- Front end of a 42 mm stepper motor: it bolts to the machine and carries the fixed shaft bearing. Positions run rearward from the flange face.
- Machine: pilot 22 mm across and 2 high, entering a 22 H7 bore; four M3 threads on a 31 mm square, 4.5 mm free from the front.
- The same four threads take tie screws from behind. Their tips end at 5 ± 0.45 mm; each pulls about 1 kN.
- Stator stack: front face at 8.5, 42.3 mm square, corners ground to 49.99 mm across. The rotor, 25.88 across, runs in it with 0.06 mm of air a side.
- Coil ends: 4.3 mm out of the stack, within an octagon 19.15 mm from the axis.
- Bearing: 19 × 5, from 2 to 7, held by a ring threaded M20 × 0.5 in front. Load 45 N across, 35 N along.
- Shaft collar: 12.6 across, from 7 to 8.5.
- 6,000 a year.

The air gap rules this part: bearing and stack must share one axis. The stack can only be gripped from outside, so four corner lips, 1.8 mm long and about 2 mm thick, reach over its ground corners. Their 50 mm register and the 19 mm bearing seat are turned in one chucking, true within 0.02.

The rest is a shape for die casting in aluminium, with 1° of draft outside and 2° in the core. An octagonal pocket 4.8 mm deep clears the coil ends by 0.5 in depth. At the sides it clears them by 0.35 at its mouth, which the draft and the floor's fillet bring down to 0.14 at their tips. The bearing boss in its middle has a wall of at least 2.3 mm and stops 0.5 mm short of the rotor. A shoulder with a 16.5 mm bore backs the outer race and clears the collar.

The M20 thread leaves 1 mm of wall inside the pilot, enough for a fine 0.5 pitch. The tie screws hold in 3.5 mm of thread, 3 mm at the least, and at least 4.5 mm stays free for the machine's screws.

CAD program (build123d, mm):

```python
"""Front cap."""

import math
from build123d import *

FRAME = 42.3  # over the stack; the caps' draft brings it to 42 at the flange
CORNER = 4
CORNER_BLEND = 1
HOLE_SQUARE = 31  # NEMA 17 mounting holes, M3, which the tie screws share
TIE_D = 3
DRAFT = 1
CORE_DRAFT = 2
STOCK = 0.3  # on cast faces that are turned
CAST_FILLET = 0.8
BEARING_D = 19
BEARING_WIDTH = 5
BEARING_OFFSET = 1.5  # from the rotor cores
SHOULDER_BORE = 16.5
REGISTER_D = 50  # in the caps' lips
POLES = 8
POLE_PITCH = 360 / POLES
FRONT_CAP = 8.5
FRONT_LIP = 1.8
LIP_START = 14.3  # from the middle of a side
REGISTER_RELIEF = 0.1  # clears the stack's edge
PILOT_D = 22  # NEMA 17 pilot
PILOT_HEIGHT = 2
PILOT_FOOT_D = 23.6
RECESS_D = 33
RECESS_DEPTH = 0.5
LEAD_IN = 0.3
COIL_POCKET = 19.5  # octagon, from the axis
FRONT_POCKET_DEPTH = 4.8
BEARING_BOSS_D = 23.6
BOSS_GAP = 0.5  # to the rotor
RING_D = 20
THREAD_RELIEF = 1.1
THREAD_RELIEF_D = 20.2
STACK_AT = FRONT_CAP
FRONT_BEARING_AT = STACK_AT - BEARING_OFFSET - BEARING_WIDTH
ON_BASE = (Align.CENTER, Align.CENTER, Align.MIN)
TIE_PLACES = [(sx * HOLE_SQUARE / 2, sy * HOLE_SQUARE / 2) for sx, sy in ((-1, 1), (1, -1), (1, 1), (-1, -1))]


def lean(depth, angle):
    return depth * math.tan(math.radians(angle))


def polar(radius, angle):
    return radius * math.cos(math.radians(angle)), radius * math.sin(math.radians(angle))


def outline(points, plane=Plane.XY):
    with BuildSketch(plane) as sketch:
        Polygon(*points, align=None)
    return sketch.sketch


def half_section(points):
    """Radius and z of a turned shape."""
    return outline(points, Plane.XZ)


def frame_outline(z, inset=0.0, corner_radius=CORNER_BLEND):
    with BuildSketch(Plane.XY.offset(z)) as sketch:
        Rectangle(FRAME - 2 * inset, FRAME - 2 * inset)
        chamfer(sketch.vertices(), CORNER - lean(2 * inset, 22.5) / math.sqrt(2))
        fillet(sketch.vertices(), corner_radius)
    return sketch.sketch


def octagon(z, apothem, corner_radius=0.0, cut=0.0, corners=()):
    """The corners at those angles are cut off at the distance cut from the axis."""
    with BuildSketch(Plane.XY.offset(z)) as sketch:
        RegularPolygon(apothem, POLES, major_radius=False, rotation=POLE_PITCH / 2)
        if corners:
            with Locations(*[Location((*polar(cut, a), 0), a) for a in corners]):
                Rectangle(FRAME, FRAME, align=(Align.MIN, Align.CENTER), mode=Mode.SUBTRACT)
        if corner_radius:
            fillet(sketch.vertices(), corner_radius)
    return sketch.sketch


def rectangle(z, x0, x1, y0, y1):
    return outline([(x0, y0), (x1, y0), (x1, y1), (x0, y1)], Plane.XY.offset(z))


def cap_lips(height):
    """Four corner lips that centre a cap on the stack, and the stock on the seat between them, as cast."""
    grow = lean(height, CORE_DRAFT)
    with BuildPart() as lips:
        crown = extrude(frame_outline(0), height, taper=CORE_DRAFT)
        Cone(REGISTER_D / 2 - STOCK - grow, REGISTER_D / 2 - STOCK, height, align=ON_BASE, mode=Mode.SUBTRACT)
        loft([rectangle(0, -FRAME, FRAME, -LIP_START, LIP_START), rectangle(height, -FRAME, FRAME, -LIP_START - grow, LIP_START + grow)], ruled=True, mode=Mode.SUBTRACT)
        loft([rectangle(0, -LIP_START, LIP_START, -FRAME, FRAME), rectangle(height, -LIP_START - grow, LIP_START + grow, -FRAME, FRAME)], ruled=True, mode=Mode.SUBTRACT)
        Cylinder(REGISTER_D / 2 - STOCK / 2, STOCK, align=ON_BASE)
        add(crown, mode=Mode.INTERSECT)
    return lips.part


def coil_pocket(depth):
    """The room for the coil ends round the bearing boss; it opens at z = 0 and goes to +z."""
    with BuildPart() as pocket:
        extrude(octagon(-STOCK, COIL_POCKET, 1.5), depth + STOCK, taper=CORE_DRAFT)
        with Locations((0, 0, BOSS_GAP)):
            Cone(BEARING_BOSS_D / 2, BEARING_BOSS_D / 2 + lean(depth, CORE_DRAFT), depth, align=ON_BASE, mode=Mode.SUBTRACT)
        fillet(pocket.faces().sort_by(Axis.Z)[-1].edges(), CAST_FILLET)
    return pocket.part


def front_cap_casting():
    seat_end = FRONT_BEARING_AT + BEARING_WIDTH - STOCK
    cored = BEARING_D / 2 - STOCK
    with BuildPart() as cap:
        extrude(frame_outline(FRONT_CAP), -FRONT_CAP - STOCK, taper=DRAFT)
        with Locations((0, 0, FRONT_CAP)):
            add(cap_lips(FRONT_LIP))
            add(coil_pocket(FRONT_POCKET_DEPTH), rotation=(180, 0, 0), mode=Mode.SUBTRACT)
        # recess, with the pilot standing in it
        with Locations((0, 0, -STOCK)):
            Cone(RECESS_D / 2 + 0.1, RECESS_D / 2 - 0.1, STOCK + RECESS_DEPTH, align=ON_BASE, mode=Mode.SUBTRACT)
        with Locations((0, 0, -PILOT_HEIGHT)):
            Cone(PILOT_D / 2 + STOCK, PILOT_FOOT_D / 2, PILOT_HEIGHT + RECESS_DEPTH, align=ON_BASE)
        fillet(cap.edges().filter_by_position(Axis.Z, RECESS_DEPTH - 0.01, RECESS_DEPTH + 0.01), 0.5)
        revolve(half_section([(0, -PILOT_HEIGHT), (cored, -PILOT_HEIGHT), (cored - lean(seat_end + PILOT_HEIGHT, CORE_DRAFT), seat_end), (SHOULDER_BORE / 2 - STOCK, seat_end),
                              (SHOULDER_BORE / 2 - STOCK - 0.1, FRONT_CAP), (0, FRONT_CAP)]), Axis.Z, mode=Mode.SUBTRACT)
    return cap.part


def register_cut(height):
    """What the lathe takes out of the lips, from the seat at z = 0."""
    r = REGISTER_D / 2
    return [(0, 0), (r + REGISTER_RELIEF, 0), (r + REGISTER_RELIEF, 0.3), (r, 0.5), (r, height - LEAD_IN), (r + LEAD_IN, height), (0, height)]


pilot, seat, thread, relief = PILOT_D / 2, BEARING_D / 2, RING_D / 2, THREAD_RELIEF_D / 2
seat_end, relief_at = FRONT_BEARING_AT + BEARING_WIDTH, FRONT_BEARING_AT - THREAD_RELIEF
with BuildPart() as cap:
    add(front_cap_casting())
    # flange face and pilot
    revolve(half_section([(pilot - LEAD_IN, -PILOT_HEIGHT), (FRAME, -PILOT_HEIGHT), (FRAME, 0), (pilot, 0), (pilot, LEAD_IN - PILOT_HEIGHT)]), Axis.Z, mode=Mode.SUBTRACT)
    # thread for the ring, its relief, the bearing seat and its shoulder
    revolve(half_section([(0, -PILOT_HEIGHT), (thread + 0.1, -PILOT_HEIGHT), (thread, 0.1 - PILOT_HEIGHT), (thread, relief_at), (relief, relief_at), (relief, FRONT_BEARING_AT),
                          (seat + 0.2, FRONT_BEARING_AT), (seat, FRONT_BEARING_AT + LEAD_IN), (seat, seat_end), (SHOULDER_BORE / 2, seat_end), (SHOULDER_BORE / 2, FRONT_CAP), (0, FRONT_CAP)]), Axis.Z, mode=Mode.SUBTRACT)
    revolve(half_section([(r, FRONT_CAP + z) for r, z in register_cut(FRONT_LIP)]), Axis.Z, mode=Mode.SUBTRACT)
    with Locations(Plane.XY.rotated((180, 0, 0))), Locations(*TIE_PLACES):
        CounterSinkHole(TIE_D / 2, TIE_D / 2 + LEAD_IN, FRONT_CAP + FRONT_LIP, counter_sink_angle=90)

result = cap.part
```
